Where a robot's tool hose comes down to the gripper, a post must hold it out to one side, so that it passes beside the wrist when the wrist folds back. The post stands on an 8 mm steel plate with two holes for M8 screws, 32 mm apart in the forward direction. From the midpoint between them, the seat of the hose clamp lies 200 mm up, 106 mm outward and 22 mm forward. The clamp is 58 mm high with the hose at half height, has two M8 screws 60 mm apart, and is turned so that the hose runs 37° outward from the forward direction. The hose pulls with up to 200 N. The place is wet with coolant mist; 1,000 posts a year.

The seat is parallel to the plate below but offset from it, which asks for a Z: a foot, an upright and a head turned the other way. One laser-cut blank with two square bends gives that. The 22 mm forward comes from slanting the upright in the flat, and the 37° from the position of the clamp's holes, so neither needs another bend.

The hose's axis is 229 mm above the plate and 106 mm outward of the screws, √(229² + 106²) = 252 mm away, so 200 N makes up to 50 N m at the foot. The weakest place is the row of screw holes, where 68 mm less two 9 mm holes leaves 50 mm. In 8 mm sheet the stress is 50,000 / (50 × 8² / 6) = 94 N/mm², well within S235.

Further up the moment falls, so the upright tapers to 44 mm. The head widens again to 76 mm to take the turned clamp. Powder coat protects it.

The model, in CadQuery:

```python
"""Hose post."""

import math
import cadquery as cq

CLEAR = {3: 3.4, 4: 4.5, 5: 5.5, 6: 6.6, 8: 9, 10: 11, 12: 13.5, 16: 17.5, 20: 22, 24: 25}
GUARD_T = 8
GUARD_BEND = 1.5  # inside radius, in thicknesses
BEND_K = 0.43


def polar(r, angle, about=(0, 0)):
    return about[0] + r * math.cos(math.radians(angle)), about[1] + r * math.sin(math.radians(angle))


def allowance(t, angle=90, radius=1):
    return math.radians(abs(angle)) * t * (radius + BEND_K)


def setback(t, radius=1):
    """From a square bend's line to the outside of its flange."""
    return (radius + 1) * t - allowance(t, 90, radius) / 2


POST_H = 200
POST_HOLES = [(-16, -50), (16, -50)]
HOSE_CLAMP_HOLES = [(0, -30), (0, 30)]
POST_LEAN = 22
HOLDER_SETBACK = setback(GUARD_T, GUARD_BEND)
INSIDE = GUARD_BEND * GUARD_T
OUTSIDE = INSIDE + GUARD_T
NECK_Z = POST_H - HOLDER_SETBACK  # the upper bend's line, measured up the upright
NECK_Y = HOLDER_SETBACK - GUARD_T  # the same line, measured along the head
PERCH_AT = (POST_LEAN, NECK_Y + 56)
PERCH_TURN = 37


def perch_holes():
    return [polar(v, PERCH_TURN + 90, PERCH_AT) for _, v in HOSE_CLAMP_HOLES]


def hose_post():
    """Its foot lies on the plate. The upright tapers and leans forward; its head turns outward, so that the hose passes beside the wrist when the wrist folds back.
    x points forward, y outward and z up; the origin lies on the plate's face, 50 mm outward of the midpoint between the foot's screws."""
    foot = (
        cq.Workplane("XY")
        .box(68, 64 - OUTSIDE, GUARD_T, centered=(True, False, False))
        .translate((0, -64, 0))
        .edges("|Z and <Y").fillet(5)
        .faces(">Z").workplane(origin=(0, 0, 0))
        .pushPoints(POST_HOLES).hole(CLEAR[8])
    )
    lower_bend = (
        cq.Workplane("XZ", origin=(0, -OUTSIDE, 0))
        .moveTo(0, GUARD_T / 2).rect(68, GUARD_T)
        .revolve(90, (0, OUTSIDE), (1, OUTSIDE))
    )

    def side(s):
        neck = POST_LEAN + s * 22
        return [
            (s * 34, OUTSIDE),
            (s * 34, 30 + 2 * HOLDER_SETBACK),
            (neck, NECK_Z - 25),
            (neck, POST_H - OUTSIDE),
        ]

    upright = cq.Workplane("XZ").polyline(side(1) + side(-1)[::-1]).close().extrude(GUARD_T)
    upper_bend = (
        cq.Workplane("XY", origin=(POST_LEAN, 0, POST_H - OUTSIDE))
        .moveTo(0, -GUARD_T / 2).rect(44, GUARD_T)
        .revolve(90, (0, INSIDE), (-1, INSIDE))
    )
    neck = (
        cq.Workplane("XY")
        .box(44, NECK_Y + 15 - INSIDE, GUARD_T, centered=(True, False, False))
        .translate((POST_LEAN, INSIDE, POST_H - GUARD_T))
    )
    head = (
        cq.Workplane("XY")
        .box(76, 98 - 15, GUARD_T, centered=(True, False, False))
        .translate((POST_LEAN, NECK_Y + 15, POST_H - GUARD_T))
        .edges("|Z and <Y").fillet(6)
        .edges("|Z and >Y").fillet(12)
        .faces(">Z").workplane(origin=(0, 0, 0))
        .pushPoints(perch_holes()).hole(CLEAR[8])
    )
    return foot.union(lower_bend).union(upright).union(upper_bend).union(neck).union(head).clean()


result = hose_post()
```
